- Carries the head that guides a welding torch's cable above a robot's wrist.
- Datum: the centre of its lower end, z along the lower axis.
- Lower end: turns in a sleeve, bore Ø25.5, 35 deep, and is locked by an M6 screw pressing on it at z = 21.
- Upper end: centre at z = 114.6 and 15.2 to the side, leaning 15° the same way. A yoke is bonded in there, with a spigot Ø18.7 × 20.
- Load: 50 N from the cable in any direction, about 150 above the lower end.
- Spatter, and hands that turn it to set the cable.
- One for each robot: 600 a year.

Two straight ends with a small lean between them make a bent tube, which is lighter than a milled post and needs only one bend. It is 6061, Ø25 with a 3 mm wall, anodised. The Ø19 bore leaves the yoke's spigot 0.3 mm for glue.

At the sleeve's mouth the cable's pull gives 50 × 0.115 = 5.8 N m, or 6 MPa. Strength doesn't set the wall, then; a thick wall mainly resists denting by the locking screw.

The lower end is straight for 42 mm, so the post turns freely in its 35 mm sleeve. The upper end is straight for 43 mm, more than the spigot's 20, and gives the bender something to grip. Between them the tube bends 15° on a radius of 120 mm. The outer wall stretches by 12.5 / 120, about 10%, which is near the limit for T6, so a tighter bend would risk cracks. First bends should be inspected.

The model, in build123d:

```python
"""Hose post."""

import math
from build123d import *

POST_D = 25
POST_WALL = 3
POST_FOOT, POST_BEND, POST_RADIUS, POST_TIP = 42, 15, 120, 43
POST_KNEE = Pos(0, 0, POST_FOOT + POST_RADIUS * math.tan(math.radians(POST_BEND / 2))) * Rot(0, POST_BEND, 0)
POST_END = POST_KNEE * Pos(0, 0, POST_KNEE.position.Z - POST_FOOT + POST_TIP)
POST_BORE = POST_D - 2 * POST_WALL

with BuildPart() as part:
    with BuildLine():
        FilletPolyline((0, 0, 0), POST_KNEE.position, POST_END.position, radius=POST_RADIUS)
    with BuildSketch():
        Circle(POST_D / 2)
        Circle(POST_BORE / 2, mode=Mode.SUBTRACT)
    sweep()

result = part.part
```
